- Purpose: a housing on the nose of an outdoor robot for a low laser scanner.
- Datum: the centre of the scanner's base. The scanner is 84 mm across and 91 high. Its light leaves between 45 and 91 mm up and needs at least the front half circle. It has two M4 threads in the base, 10 mm ahead and 25 to each side.
- The nose panel is 2 mm sheet, 15 mm behind the datum, and leans back 3.6 degrees. The scanner's rear passes through an opening in it, 88 wide, from 2 mm below the datum to 96 above. The robot's body behind it is open below, and its electronics are in sealed cases.
- The panel has four 3.4 mm holes, 50 mm to each side, at 7 and 125 mm up. Screws come from inside the robot.
- A guard tube crosses in front, its top 9 mm below the datum; another passes 165 mm above.
- Rain, sun, knocks from hands. 100 a year.

A hollow shape with bosses inside would need a mould with slides, which 100 a year don't repay. Printed PA12 gives it in one piece, and paint shields it from the sun.

The front is a half cylinder of 57 mm radius with 3 mm walls, which leaves 12 mm round the scanner. It stands 140 mm high to take in both rows of screws, and fits between the guard tubes. The back is cut to the panel's slope.

A 47 mm slot frees the light. It runs back to 11 mm behind the scanner's axis, so the pod hides nothing of the front half circle. Only a strip 7 to 10 mm wide then joins top and bottom on each side. That is thin, so each part has two screws of its own.

The screws cut their threads in 11 mm bosses with 2.3 mm holes. Two 4.5 mm holes in the floor take the scanner's screws. Rain that blows in through the slot runs off the floor through the panel's opening, whose edge lies 2 mm lower, and drops out under the robot.

The part in build123d (millimetres):

```python
"""Nose pod. Houses the low lidar, which looks out through the slot.
x forward, y left, z up; the origin lies on the ground midway between the robot's axles, and the centre of the scanner's base at (818, 0, 203)."""

from build123d import *

SIDES = (1, -1)  # left, right
ON_FLOOR = (Align.CENTER, Align.CENTER, Align.MIN)
X, Y, Z = Vector(1, 0, 0), Vector(0, 1, 0), Vector(0, 0, 1)
CLEAR = {3: 3.4, 4: 4.5, 5: 5.5, 6: 6.6, 8: 9, 10: 11}  # ISO 273 clearance holes
NOSE_X, NOSE_Z, NOSE_Y, CHIN_X, CHIN_Y = 790, 405, 203, 805, 210
LEDGE_Z = 164
POD_X, POD_R, POD_Z, POD_SLOT, POD_WALL = 818, 57, (200, 340), (248, 295), 3
POD_SCREW_Y, POD_SCREW_Z = 50, (210, 328)


def at(point, z_dir=Z, x_dir=None):
    """A place whose z axis points along z_dir."""
    z_dir = Vector(z_dir).normalized()
    if x_dir is None:
        x_dir = Y if abs(z_dir.X) > 0.999 else X - z_dir * z_dir.X
    return Plane(origin=point, x_dir=x_dir, z_dir=z_dir).location


def rod(d, length, start=(0, 0, 0), along=Z, mode=Mode.ADD):
    with Locations(at(start, along)):
        Cylinder(d / 2, length, align=ON_FLOOR, mode=mode)


def block(size, base=(0, 0, 0), mode=Mode.ADD):
    with Locations(base):
        Box(*size, align=ON_FLOOR, mode=mode)


def hole(d, depth, mouth=(0, 0, 0), along=-Z):
    rod(d, depth, mouth, along, Mode.SUBTRACT)


def through(d, point, along=Z, reach=12):
    """A hole that reaches so far to both sides of a point."""
    hole(d, 2 * reach, Vector(point) - Vector(along).normalized() * reach, along)


def plane_of(a, b, c):
    """The plane through three points, which run anticlockwise seen from outside."""
    a, b, c = map(Vector, (a, b, c))
    return Plane(origin=a, x_dir=b - a, z_dir=(b - a).cross(c - a))


def meet(*planes):
    """The point that three planes share."""
    n = [p.z_dir for p in planes]
    parts = [n[(k + 1) % 3].cross(n[(k + 2) % 3]) * n[k].dot(p.origin) for k, p in enumerate(planes)]
    return (parts[0] + parts[1] + parts[2]) / n[0].dot(n[1].cross(n[2]))


def on(plane, x=None, y=None, z=None):
    """The point of a plane that has the two given coordinates."""
    return meet(plane, *(Plane(origin=way * value, z_dir=way) for way, value in ((X, x), (Y, y), (Z, z)) if value is not None))


NOSE_TOP, CHIN = Vector(NOSE_X, -NOSE_Y, NOSE_Z), Vector(CHIN_X, -CHIN_Y, LEDGE_Z)
NOSE = plane_of(CHIN, CHIN + Y, NOSE_TOP)
POD_SEATS = [on(NOSE, y=s * POD_SCREW_Y, z=z) for s in SIDES for z in POD_SCREW_Z]

low, high = POD_Z
with BuildPart() as pod:
    rod(2 * POD_R, high - low, (POD_X, 0, low))
    block((POD_R, 2 * POD_R, high - low), (POD_X - POD_R / 2, 0, low))
    fillet(pod.edges().group_by(Axis.Z)[-1], 4)
    inner = POD_R - POD_WALL
    hole(2 * inner, high - low - 2 * POD_WALL, (POD_X, 0, low + POD_WALL), Z)
    block((2 * POD_R, 2 * inner, high - low - 2 * POD_WALL), (POD_X - POD_R, 0, low + POD_WALL), Mode.SUBTRACT)
    for point in POD_SEATS:
        rod(11, 16, point, NOSE.z_dir)
        hole(2.3, 13, point, NOSE.z_dir)
    block((2 * POD_R, 3 * POD_R, POD_SLOT[1] - POD_SLOT[0]), (CHIN_X + 2 + POD_R, 0, POD_SLOT[0]), Mode.SUBTRACT)
    for s in SIDES:
        through(CLEAR[4], (POD_X + 10, s * 25, low))
    split(bisect_by=NOSE)

result = pod.part
```
